- Closes the battery's opening in the front wall of a washing robot, and keeps the battery from sliding off its plug.
- Datum: the opening's middle. The opening is 260 wide and 71.5 high.
- The wall is flat from 42.25 mm below to 41 mm above the datum.
- M5 threads in the wall at 141 mm to each side, 1.25 mm below the datum.
- The battery weighs 4.65 kg and stands 2 mm behind the wall's outer face. A 3 mm foam pad goes between. The plug's pins engage by 9 mm.
- On a 10 degree slope the battery leans forward with 8 N.
- Opened on the roof, without tools, with wet hands. Spray comes from the front, but the bay behind drains.
- 60 a year.

The bay may get wet, so the door has to shed spray, not seal. A flat plate is enough: 306 x 82 mm, which overlaps the opening by 23 mm at the sides and at least 4 above and below, and stays on the flat of the wall. The side overlaps hold the two 5.5 mm holes, so thumb screws reach the M5 threads outside the opening.

It is laser-cut from 2 mm 5052 sheet with no bends, and anodised. The corners are rounded to 6 mm for wet hands.

Between its screws it is a beam of 282 mm. The battery's 8 N bows it by 8 x 282³ / (48 x 70,000 x 55) = 1 mm. A 1 g jolt, 46 N, bows it some 5 to 6 mm for a moment, less than the 9 mm by which the pins engage. A folded rim would be stiffer, but costs four bends.

The part in CadQuery (millimetres):

```python
"""Battery door. Its origin is the plate's middle, level with the screws and 1.25 mm below the opening's middle."""

import cadquery as cq

CLEAR = {3: 3.4, 4: 4.5, 5: 5.5, 6: 6.6, 8: 9}
DOOR_T = 2
DOOR_SIZE = (306, 82)
DOOR_SCREW_OFF = 141


def row(count, pitch):
    return [(k - (count - 1) / 2) * pitch for k in range(count)]


DOOR_SCREWS = [(u, 0) for u in row(2, 2 * DOOR_SCREW_OFF)]

door = (
    cq.Workplane("XY")
    .box(*DOOR_SIZE, DOOR_T, centered=(True, True, False))
    .edges("|Z")
    .fillet(6)
    .faces(">Z")
    .workplane(origin=(0, 0, DOOR_T))
    .pushPoints(DOOR_SCREWS)
    .hole(CLEAR[5])
)

result = door
```
